- Fixed foot of a ceiling-hung robot arm. Holds the swivel gear unit and motor; cables pass through. 800 a year.
- Datum: ceiling plate z = 0, swivel axis, x forward, mm. z runs away from the plate: down as the arm hangs, but "up" here and in the program.
- Plate: M16 studs at (±115, ±115), weld collars Ø21 × 6; Ø13 pins, round at (80, 124), diamond at (−80, −124).
- Gear unit: Ø182 spigot, flange at z = 240, eight M8 on Ø204. Its Ø124.5 gear runs in grease at z = 198 to 214.
- Motor: 100 square, 168 long, Ø95 spigot, four M8 on Ø115; axis x = −77.25, flange z = 176, shaft up.
- Cable tube Ø45 on the axis, with a 55 × 7 shaft seal.
- Connector housing: face x = −136, M5 at y = ±76, z = 30, 114, 190.
- Swivel stop: face x = 141, z = 153, four M10, 60 × 50.
- Coolant seal: V-ring on Ø256 from z = 236; it runs on the swivelling arm's face at z = 244.
- Motor room, on the bulkhead at z = 179: two cable brackets, each with two M5 at x = −53 and −37, y = ±84; earth screw M4 at (−12, −94).
- Loads: 1.8 kN m tilting, 1225 N m twisting. In an overrun the stop takes 21 kN at 160 mm from the axis, which twists with 3.4 kN m.
- The 155 kg arm is lifted by this part. Coolant outside.

The foot has to be stiff and its weight hardly matters, so it is grey iron, sand cast round a core and milled from both ends.

An 11 mm barrel wall carries the load down to a square foot. On the 230 mm stud square, 1.8 kN m pulls 1800 / (2 × 0.23) = 3.9 kN on each of two studs. Counterbores Ø24 × 7 clear the weld collars, and a cord groove in the foot keeps coolant out.

A bulkhead parts the dry motor room from the grease. It is 16 mm thick where the motor's flange bears, 11 mm over the motor's spigot and 13 mm elsewhere. The flange closes the grease room. The cast pad there is 106 mm square, 3 mm wider than the flange all round. Four M8 threads that hold the part on the mill run through the bulkhead and must then be plugged. Two of the motor's screws and the gear unit's eight also reach the grease, so they go in with sealing thread lock.

The barrel flares from 130 to 140 mm radius at the top, where a ledge round the rim can carry a seal against coolant. A box-shaped neck runs back to the connector face, and its 136 × 156 mm window lets cables and hands in. Four side bosses with M12 threads take the lifting gear.

The part in CadQuery (millimetres):

```python
"""Base."""

import math
import cadquery as cq

PITCH = {3: 0.5, 4: 0.7, 5: 0.8, 6: 1, 8: 1.25, 10: 1.5, 12: 1.75, 16: 2}  # ISO 261
CLEARANCE = {3: 3.4, 4: 4.5, 5: 5.5, 6: 6.6, 8: 9, 10: 11, 16: 18}  # ISO 273 medium, except M16: 18 instead of 17.5
LEAD, SPOT = 0.5, 2  # lead-in chamfer, and the depth of a spot face
STOCK = 3
ZERO_D, ZERO_DEPTH = 3, 3.5  # a reamed hole on each side of a joint takes the two-pin gauge that finds its zero
CENTRE = [(0, 0)]
XY = cq.Plane.XY()


def polar(radius, angle):
    return radius * math.cos(math.radians(angle)), radius * math.sin(math.radians(angle))


def ring(d, count, start=0):
    return [polar(d / 2, start + k * 360 / count) for k in range(count)]


def corners(x, y):
    return [(x, y), (-x, y), (-x, -y), (x, -y)]


def rounded(x, y, radius, at=(0, 0)):
    """The corners of a rectangle of these half sizes."""
    return [(at[0] + u, at[1] + v, radius) for u, v in corners(x, y)]


def both_sides(*points):
    """The points, then their mirror images across the x axis, in one round."""
    return [*points, *((p[0], -p[1], *p[2:]) for p in reversed(points) if p[1])]


def flipped(points):
    """The same points on a plane that looks the other way."""
    return [(x, -y, *radius) for x, y, *radius in points]


def up(z, plane=XY, at=(0, 0)):
    return cq.Plane(plane.toWorldCoords((*at, z)), plane.xDir, plane.zDir)


def down(z, plane=XY, at=(0, 0)):
    return cq.Plane(plane.toWorldCoords((*at, z)), plane.xDir, plane.zDir * -1)


def far(x=0, z=0):
    """A plane in the middle of a link that looks toward +y."""
    return cq.Plane((x, 0, z), (1, 0, 0), (0, 1, 0))


def near(x=0, z=0):
    return cq.Plane((x, 0, z), (1, 0, 0), (0, -1, 0))


class Holes:
    """Equal holes into the face that plane lies on. kind: drill, tap, ream, or sink for a flat floor."""

    def __init__(self, plane, points, d, depth, kind="drill", point=140):
        self.plane, self.points, self.d, self.depth = plane, points, d, depth
        self.kind, self.point = kind, point

    @property
    def pilot(self):
        """Diameter and depth of what is drilled."""
        if self.kind == "tap":
            return round(self.d - PITCH[self.d], 1), self.depth + 2 * PITCH[self.d]
        return (self.d - 0.2, self.depth + 0.55) if self.kind == "ream" else (self.d, self.depth)


class Screws:
    """A screw pattern on a joint face. The face looks toward the heads, which bear grip above it."""

    def __init__(self, size, length, points, grip):
        self.size, self.length, self.points, self.grip = size, length, points, grip

    def threads(self, face=XY, wall=0):
        return Holes(face, self.points, self.size, math.ceil(max(wall, self.length - self.grip) + 2 * PITCH[self.size]), "tap")


class Gear:
    def __init__(self, module, teeth):
        self.module, self.teeth = module, teeth

    @property
    def radius(self):
        return self.module * self.teeth / 2


class Motor:
    """An AC servo with brake and absolute encoder. Its flange is z = 0 and its shaft points up."""

    def __init__(self, frame, spigot, screws):
        self.frame, self.spigot, self.screws = frame, spigot, screws


J1_MOTOR = Motor(100, 95, Screws(8, 20, ring(115, 4, 45), 10))
STUDS = corners(115, 115)
STUD_D = 16
COLLAR_ROOM = (24, 7)
PIN_D = 13
PINS = [(80, 124), (-80, -124)]
FOOT, FOOT_T, FOOT_SEAT, FOOT_R = 136, 22, 19, 186
FOOT_SEATS, FOOT_SEAT_D = ring(408, 4, 45), 125
BASE_R, BASE_FLARE_R, BASE_FLARE, BASE_H, BASE_WALL = 130, 140, (168, 200), 240, 11
BASE_BOSSES, BASE_BOSS_D, BASE_BOSS_Y = [(-62, 44), (62, 44)], 30, 138
LIFT_D, LIFT_DEPTH = 12, 22
BASE_COLLAR, BASE_GROOVE = (3, 76), (1.5, 216)  # step or depth, and height
NECK_BLEND, NECK_FLANGE = 30, (12, 2)  # the flange's width, and how far it stands out
BASE_LUG = [(-120, 206), (-86, 206), (-86, 230), (-120, 230)]
BASE_LUG_Y = 118
NECK_W, NECK_H = 88, 226
NECK_FACE = cq.Plane((-FOOT, 0, 114), (0, -1, 0), (-1, 0, 0))
NECK_WINDOW = [(68, -94, 12), (68, 62, 12), (-68, 62, 12), (-68, -94, 12)]
BULKHEAD, GEAR_ROOM_D, GEAR_ROOM_TOP = (176, 192), 216, 218
JACKS, J1_PORTS = [*flipped(PINS), (124, 82), (124, -82)], both_sides((55, 58), (-10, 76))  # threads that hold it on the mill; J1_PORTS pierce the bulkhead and are then plugged
GREASE_ANGLES, GREASE_Z, PLUG_D, PLUG_L = (-30, 115), 208, 8, 10  # inlet and outlet of J1
FOOT_MOUTH, FOOT_LIP = (7 - FOOT, 69), 6  # the opening's rear corner, and the depth to which its edge is milled
STOP_FACE, STOP_BLOCK = cq.Plane((BASE_FLARE_R + 1, 0, 153), (0, 1, 0), (1, 0, 0)), (80, 70, 40)
STOP_SCREWS = Screws(10, 25, corners(30, 25), 10)
BRACKET_X = -45
BRACKET_Y = 68
BRACKET_T = 3
BRACKET_SCREWS = Screws(5, 10, [(8, -16), (-8, -16)], BRACKET_T)
FOOT_GROOVE = both_sides((127, 53, 60), (53, 127, 60), (-45, 127, 60), (-132.5, 76, 12))
BASE_EARTH_FACE = down(BULKHEAD[0] + STOCK, at=(-12, -94))
EARTH_LUG_T = 0.8
EARTH_SCREW = Screws(4, 8, CENTRE, EARTH_LUG_T)
V_RING_SEAT, V_RING_Z = 256, BASE_H - 4
J1_PINION, J1_GEAR = Gear(1.5, 22), Gear(1.5, 81)
J1_MOTOR_AT = (-J1_PINION.radius - J1_GEAR.radius, 0)
PINION_HOLE = 42
J1_PAD, J1_PAD_R = J1_MOTOR.frame / 2 + STOCK, 12  # half width and corner
J1_PILOT = 182
J1_CASE_SCREWS = Screws(8, 35, ring(204, 8, 22.5), 20)
J1_SEAL = (45, 55, 7)
BOX_SCREWS = Screws(5, 16, [(x, y) for x in (-76, 76) for y in (-84, 0, 76)], 6)
GROOVE_W = 3
GROOVE_DEPTH = 2
Z = cq.Vector(0, 0, 1)


def outline(points, plane=XY):
    """A closed line through corners (x, y), or (x, y, radius) where one is rounded."""
    line = cq.Workplane(plane)
    for i, (x, y, *radius) in enumerate(points):
        corner = start = cq.Vector(x, y, 0)
        if radius:
            r = radius[0]
            u = (cq.Vector(*points[i - 1][:2], 0) - corner).normalized()
            v = (cq.Vector(*points[(i + 1) % len(points)][:2], 0) - corner).normalized()
            half = u.getAngle(v) / 2
            start, end = corner + u * (r / math.tan(half)), corner + v * (r / math.tan(half))
            middle = corner + (u + v).normalized() * (r / math.sin(half) - r)
        line = line.lineTo(start.x, start.y) if i else line.moveTo(start.x, start.y)
        if radius:
            line = line.threePointArc((middle.x, middle.y), (end.x, end.y))
    return line.close()


def prism(points, z0, z1, plane=XY):
    return outline(points, up(z0, plane)).extrude(z1 - z0)


def drafted(points, z0, z1, plane=XY, draft=1.5):
    """A prism that narrows from z0 to z1."""
    plan = [cq.Vector(p[0], p[1], 0) for p in points]
    sides = [(b - a).normalized() for a, b in zip(plan[-1:] + plan, plan + plan[:1])]
    lean = math.copysign(abs(z1 - z0) * math.tan(math.radians(draft)), sum(u.cross(v).z for u, v in zip(sides, sides[1:])))
    shifts = [Z.cross(u + v) * (lean / (1 + u.dot(v))) for u, v in zip(sides, sides[1:])]
    top = [(p[0] + shift.x, p[1] + shift.y, *p[2:]) for p, shift in zip(points, shifts)]
    return cq.Workplane(obj=cq.Solid.makeLoft([outline(points, up(z0, plane)).val(), outline(top, up(z1, plane)).val()], True))


def disc(d, z0, z1, plane=XY, at=CENTRE):
    return cq.Workplane(up(min(z0, z1), plane)).pushPoints(at).circle(d / 2).extrude(abs(z1 - z0))


def spin(profile, plane=XY, at=CENTRE):
    """Revolves corners (radius, z) about the plane's normal, at each of the points."""
    turned = outline(profile, "XZ").revolve(360, (0, 0, 0), (0, 1, 0)).val()
    return cq.Workplane().newObject([turned.moved(cq.Location(up(0, plane, p))) for p in at])


def boss(d, z0, z1, plane=XY, at=CENTRE, draft=2):
    """A cast boss, d across at its end z1."""
    return spin([(0, z0), (d / 2 + abs(z1 - z0) * math.tan(math.radians(draft)), z0), (d / 2, z1), (0, z1)], plane, at)


def seat(d, depth, face):
    """A bored seat with its lead-in."""
    return spin([(0, 0), (d / 2 + LEAD, 0), (d / 2, -LEAD), (d / 2, -depth), (0, -depth)], face)


def face_off(face, d, height=2 * STOCK):
    return disc(d, 0, height, face)


def drill(body, *patterns):
    for holes in patterns:
        d, depth = holes.pilot
        point = 0 if holes.kind == "sink" else d / 2 / math.tan(math.radians(holes.point / 2))
        profile = [(0, 0), (holes.d / 2, 0), (holes.d / 2, -holes.depth), (d / 2, -holes.depth), (d / 2, -depth), (0, -depth - point)]
        body = body.cut(spin(list(dict.fromkeys(profile)), holes.plane, holes.points))
    return body


def facing(radius, angle, z):
    """A plane that looks away from the z axis."""
    x, y = polar(radius, angle)
    return cq.Plane((x, y, z), (0, 0, 1), (x, y, 0))


def zero_hole(radius, angle, z):
    return Holes(facing(radius + 1, angle, z), CENTRE, ZERO_D, ZERO_DEPTH + 1, "ream", 118)


J1_MOTOR_FACE, J1_MOTOR_PAD = down(BULKHEAD[0], at=J1_MOTOR_AT), rounded(J1_PAD + 1, J1_PAD + 1, J1_PAD_R)
FOOT_HOLES = [Holes(down(0), STUDS, CLEARANCE[STUD_D], FOOT_T + 3), Holes(down(0), STUDS, *COLLAR_ROOM, "sink"), Holes(down(0), flipped(PINS), PIN_D, 14, "ream")]
JACK_THREADS, BULKHEAD_THREADS = Holes(down(-5), flipped(JACKS), 8, FOOT_T + 10, "tap"), Holes(up(BULKHEAD[1]), J1_PORTS, PLUG_D, 17, "tap")
J1_GREASE_PORTS = [Holes(facing(BASE_FLARE_R, angle, GREASE_Z), CENTRE, PLUG_D, PLUG_L + 3, "tap", 118) for angle in GREASE_ANGLES]
J1_GREASE_WAYS = [Holes(port.plane, CENTRE, 5, BASE_FLARE_R - GEAR_ROOM_D / 2 + 1) for port in J1_GREASE_PORTS]
BASE_ZERO = zero_hole(BASE_FLARE_R, 60, 228)
BRACKET_THREADS = [BRACKET_SCREWS.threads(cq.Plane((BRACKET_X, side * BRACKET_Y, BULKHEAD[0] + STOCK), (side, 0, 0), (0, 0, -1))) for side in (-1, 1)]
LIFT_THREADS = [Holes(up(BASE_BOSS_Y, side(*at)), CENTRE, LIFT_D, LIFT_DEPTH, "tap") for side in (near, far) for at in BASE_BOSSES]
J1_MOTOR_THREADS = J1_MOTOR.screws.threads(J1_MOTOR_FACE, 16)
J1_CASE_THREADS = J1_CASE_SCREWS.threads(up(BASE_H), BASE_H - GEAR_ROOM_TOP)


def base_casting():
    """The casting's outer body with its stock, and the cored room."""
    (step, collar), (depth, groove), (flange, proud) = BASE_COLLAR, BASE_GROOVE, NECK_FLANGE
    skin = spin([(0, 0), (BASE_R + 7, 0), (BASE_R + 7, FOOT_T - 3), (BASE_R + step, FOOT_T + 5, 10), (BASE_R + step, collar, 2), (BASE_R, collar + step, 2),
                 (BASE_R, BASE_FLARE[0], 20), (BASE_FLARE_R, BASE_FLARE[1], 10), (BASE_FLARE_R, groove - 2), (BASE_FLARE_R - depth, groove, 1),
                 (BASE_FLARE_R, groove + 2), (BASE_FLARE_R, BASE_H + 8), (0, BASE_H + 8)])
    blend = (
        cq.Workplane(up(FOOT_T)).circle(BASE_R - 0.2).extrude(BASE_FLARE[1] - FOOT_T)
        .union(cq.Workplane(up(FOOT_T)).moveTo(-FOOT / 2, 0).rect(FOOT, 2 * (NECK_W - 0.2)).extrude(BASE_FLARE[1] - FOOT_T))
        .edges("|Z").filter(lambda e: -BASE_R < e.Center().x < 0).fillet(NECK_BLEND)
    )
    skin = skin.union(blend)
    for side in (1, -1):
        skin = (
            skin
            .union(drafted([(-FOOT - 5.5, -5.5), (FOOT + 4, -5.5), (FOOT + 4, FOOT_T + 3, 3), (-FOOT - 5.5, FOOT_T + 3)], 0, side * FOOT, near(), draft=1.2))
            .union(drafted([(-FOOT - 5, 0), (-60, 0), (-60, NECK_H + 2), (-FOOT - 5, NECK_H + 2)], 0, side * NECK_W, near()))
            .union(drafted([(*p, 4) for p in BASE_LUG], side * 60, side * BASE_LUG_Y, near()))
            .union(drafted([(-FOOT - 4, 2), (flange - FOOT, 2), (flange - FOOT, NECK_H), (-FOOT - 4, NECK_H)], 0, side * (NECK_W + proud), near()))
            .union(drafted(rounded(17, STOP_BLOCK[1] / 2 + 3, 2, (STOP_FACE.origin.x + STOCK - 17, STOP_FACE.origin.z)), 0, side * (STOP_BLOCK[0] / 2 + 2), near()))
            .union(boss(BASE_BOSS_D, side * 90, side * (BASE_BOSS_Y + SPOT), near(), BASE_BOSSES))
        )
    skin = skin.intersect(disc(2 * FOOT_R, -10, BASE_H + 10))

    inner, ceiling = BASE_R - BASE_WALL, BULKHEAD[0] + 3
    x, y = FOOT_MOUTH
    room = (
        spin([(0, -40), (inner, -37), (inner, ceiling, 6), (21, ceiling), (21, BULKHEAD[1]), (GEAR_ROOM_D / 2, BULKHEAD[1], 5),
              (GEAR_ROOM_D / 2, GEAR_ROOM_TOP, 3), (J1_PILOT / 2 - STOCK, GEAR_ROOM_TOP), (J1_PILOT / 2 - STOCK, BASE_H + STOCK),
              (BASE_FLARE_R + 8, BASE_H + STOCK), (BASE_FLARE_R + 8, BASE_H + 37), (0, BASE_H + 40)])
        .union(prism(both_sides((-60, y), (x + STOCK, y, 10)), -30, FOOT_LIP))
        .union(prism(both_sides((-60, y), (x, y, 10)), FOOT_LIP, ceiling))
        .union(prism(NECK_WINDOW, -30, 36, NECK_FACE))
        .cut(prism(rounded(J1_PAD, J1_PAD, J1_PAD_R, J1_MOTOR_AT), BULKHEAD[0] - STOCK, ceiling + 1))
        .union(disc(J1_MOTOR.spigot - 2 * STOCK, -5, 5, J1_MOTOR_FACE))
        .union(disc(PINION_HOLE, BULKHEAD[0], BULKHEAD[1] + 5, at=[J1_MOTOR_AT]))
    )
    return skin, room


skin, room = base_casting()
base = skin.cut(room)
for face in (down(0), up(BASE_H), NECK_FACE):
    base = base.cut(face_off(face, 3 * FOOT_R, 10))
foot_groove = (
    outline(FOOT_GROOVE).offset2D(GROOVE_W / 2).extrude(GROOVE_DEPTH)
    .cut(outline(FOOT_GROOVE).offset2D(-GROOVE_W / 2).extrude(GROOVE_DEPTH))
)
base = (
    base
    .cut(spin([(V_RING_SEAT / 2, V_RING_Z), (FOOT_R, V_RING_Z), (FOOT_R, BASE_H), (V_RING_SEAT / 2, BASE_H)]))
    .cut(seat(J1_PILOT, BASE_H - GEAR_ROOM_TOP, up(BASE_H)))
    .cut(seat(J1_SEAL[1], J1_SEAL[2], up(BULKHEAD[1])))
    .cut(disc(J1_SEAL[0] + 3, *BULKHEAD))
    .cut(prism(J1_MOTOR_PAD, 0, STOCK + 1, J1_MOTOR_FACE))
    .cut(disc(J1_MOTOR.spigot, -4, 0, J1_MOTOR_FACE))
    .cut(disc(FOOT_SEAT_D, FOOT_SEAT, FOOT_SEAT + 10, at=FOOT_SEATS))
    .cut(foot_groove)
    .cut(prism(both_sides((-100, FOOT_MOUTH[1]), (*FOOT_MOUTH, 10)), 0, FOOT_LIP))
    .cut(face_off(STOP_FACE, 2 * STOP_BLOCK[0]))
)
for lift in LIFT_THREADS:
    base = base.cut(face_off(lift.plane, BASE_BOSS_D + 4))
base = drill(base, *FOOT_HOLES, JACK_THREADS, BULKHEAD_THREADS, J1_MOTOR_THREADS, J1_CASE_THREADS, *J1_GREASE_PORTS, *J1_GREASE_WAYS, BASE_ZERO)
base = drill(base, BOX_SCREWS.threads(NECK_FACE), EARTH_SCREW.threads(BASE_EARTH_FACE), *BRACKET_THREADS, STOP_SCREWS.threads(STOP_FACE), *LIFT_THREADS)

result = base
```
